This beam ties together the tops of two posts in a free-standing kitchen frame, and carries cable trays along its back.

Requirements:
- The posts' inner faces are 3,900 mm apart, and the beam fills that gap.
- From each post a 65 mm square spigot points inward, 110 mm long. Measured from the post, it has M8 threads in its top face at 25 and 95 mm.
- The beam slides over both spigots on site, in spite of the tolerances of stock material, and must then sit without play.
- It is no deeper than the posts, which measure 75 mm front to back.
- Trays, chains and cables weigh up to 20 kg, spread along it. Sag stays under 4 mm.
- Steam and grease; wiped daily.
- One per frame, 50 a year.

A 75 x 75 x 2 mm tube in 304 matches the posts' depth and leaves a 71 mm bore round the 65 mm spigots. Those 6 mm of play let raw tube slide on without any machining inside. Four M8 screws then pull the upper wall down on the spigots, which takes the play out.

The screws pass 9 mm holes in the upper wall only, 25 and 95 mm from each end. The other three walls stay whole.

The tube weighs about 18 kg. With 20 kg on it, and its ends taken as hinged, it sags a little under 3 mm; the clamped spigots reduce that. A 2 mm wall is therefore enough, and keeps the beam light enough for two people to lift overhead.

Making it is a saw cut at 3,900 mm, four holes, and brushing.

The part in CadQuery (millimetres):

```python
"""Top beam. It lies along z, with one end at z = 0 and its upper wall toward +y."""

import cadquery as cq

FRAME_LENGTH = 4000
POST_WIDTH = 50
TUBE_DEPTH = 75
BEAM_WALL = 2
BEAM_SCREWS = (25, 95)
CLEAR = {2.5: 2.9, 3: 3.4, 4: 4.5, 5: 5.5, 6: 6.6, 8: 9, 10: 11}


def tube(width, depth, wall, length):
    bore = cq.Workplane("XY").rect(width - 2 * wall, depth - 2 * wall).extrude(length)
    return (
        cq.Workplane("XY")
        .rect(width, depth)
        .extrude(length)
        .edges("|Z")
        .fillet(wall)
        .cut(bore)
    )


TOP_BEAM = (TUBE_DEPTH, TUBE_DEPTH, BEAM_WALL, FRAME_LENGTH - 2 * POST_WIDTH)


def end_holes(bar, screws):
    return [z for s in screws for z in (s, bar[3] - s)]


size = TOP_BEAM
d = CLEAR[8]
places = end_holes(TOP_BEAM, BEAM_SCREWS)

stock = tube(*size)
holes = (
    cq.Workplane("ZX")
    .pushPoints([(z, 0) for z in places])
    .circle(d / 2)
    .extrude(size[1] / 2)
)

result = stock.cut(holes)
```
